An electric motor drives a pusher propeller at the back of a plastic pod. Design the part that carries the motor in the pod. Distances are ahead of the motor's mounting face, along its axis.

1. Motor: 35 mm across, four M3 threads 6 mm deep, at 12.5 mm either side on one axis and 9.5 mm on the other.
2. Pod: bore 36 mm. Its rear end face is at 2 mm and 39 mm across. Four M2.5 x 8 countersunk screws enter through the pod's wall at 6.5 mm, at 45 degrees to the motor's screws, and end 11.9 mm from the axis.
3. Room: nothing wider than 39 mm, because a cowl slides over. The bore is free up to 20 mm.
4. Loads: 29 N of thrust forwards, 7 N backwards at times, and 0.47 N m of torque.
5. The motor is warm in use and is screwed on before it enters the pod.
6. 200 are needed each year.

The 29 N pushes forwards, into the pod, so the pod's end face should take it and not four small screws. That calls for a flanged plug. It is round, and the warm motor sits on it, so I turn it from 6061 aluminium, which also spreads heat better than a plastic part would.

The flange is 38.6 mm across and 2 mm thick. Ahead of it a body of 35.6 mm enters the bore with 0.2 mm of play all round and a 0.4 mm lead.

The motor's screws go in from the front. Their heads sink 5.5 mm into 6 mm counterbores, which leaves 5.5 mm of metal under them. An M3 x 10 then reaches 4.5 mm into the motor and cannot bottom.

Four M2.5 holes are tapped 7.5 mm deep round the rim. They hold the plate against torque, 0.47 / (4 x 0.0178) = 6.6 N each, and against the 7 N of reverse thrust. The plate is bored 10 mm through.

CAD program (FreeCAD, mm):

```python
"""Motor plate. Z runs backwards from its front face, so the motor's mounting face is at z = 11."""

import FreeCAD as App
import Part
from FreeCAD import Vector

LEAD = 0.4  # lead-in chamfer
M3_CLEAR = 3.4
MOTOR_HOLES = ((12.5, 0), (-12.5, 0), (0, 9.5), (0, -9.5))
PLATE_D, PLATE_L, PLATE_FLANGE_D, PLATE_FLANGE_T, PLATE_BORE = 35.6, 11, 38.6, 2, 10
PLATE_SCREWS, PLATE_SCREW_AT, PLATE_TAP = (45, 135, 225, 315), 4.5, 7.5
PLATE_COUNTERBORE, PLATE_SEAT = 6, 5.5
UPWARD = App.Rotation(Vector(1, 0, 0), -90)


def rod(d, z0, z1):
    """A cylinder along Z."""
    return Part.makeCylinder(d / 2, z1 - z0, Vector(0, 0, z0))


def turned(*outline):
    """Revolves a (radius, z) outline about Z."""
    points = [Vector(r, 0, z) for r, z in outline]
    face = Part.Face(Part.makePolygon(points + points[:1]))
    return face.revolve(Vector(0, 0, 0), Vector(0, 0, 1), 360)


def radial(angle, r, z):
    """A place at that angle from +Y, whose +Z points outward."""
    turn = App.Placement(Vector(0, 0, 0), App.Rotation(Vector(0, 0, 1), angle))
    return turn * App.Placement(Vector(0, r, z), UPWARD)


body, flange, shoulder = PLATE_D / 2, PLATE_FLANGE_D / 2, PLATE_L - PLATE_FLANGE_T
part = turned((PLATE_BORE / 2, 0), (body - LEAD, 0), (body, LEAD), (body, shoulder), (flange, shoulder), (flange, PLATE_L - LEAD),
              (flange - LEAD, PLATE_L), (PLATE_BORE / 2, PLATE_L))

for x, y in MOTOR_HOLES:
    part = part.cut(rod(M3_CLEAR, -1, PLATE_L + 1).translated(Vector(x, y, 0)))
    part = part.cut(rod(PLATE_COUNTERBORE, -1, PLATE_SEAT).translated(Vector(x, y, 0)))

for a in PLATE_SCREWS:
    place = radial(a, body, PLATE_SCREW_AT).toMatrix()
    part = part.cut(rod(2.5, -PLATE_TAP, 1).transformed(place))
    part = part.cut(rod(2.05, -PLATE_TAP - 1.5, 0).transformed(place))

result = part
Part.show(result)
```
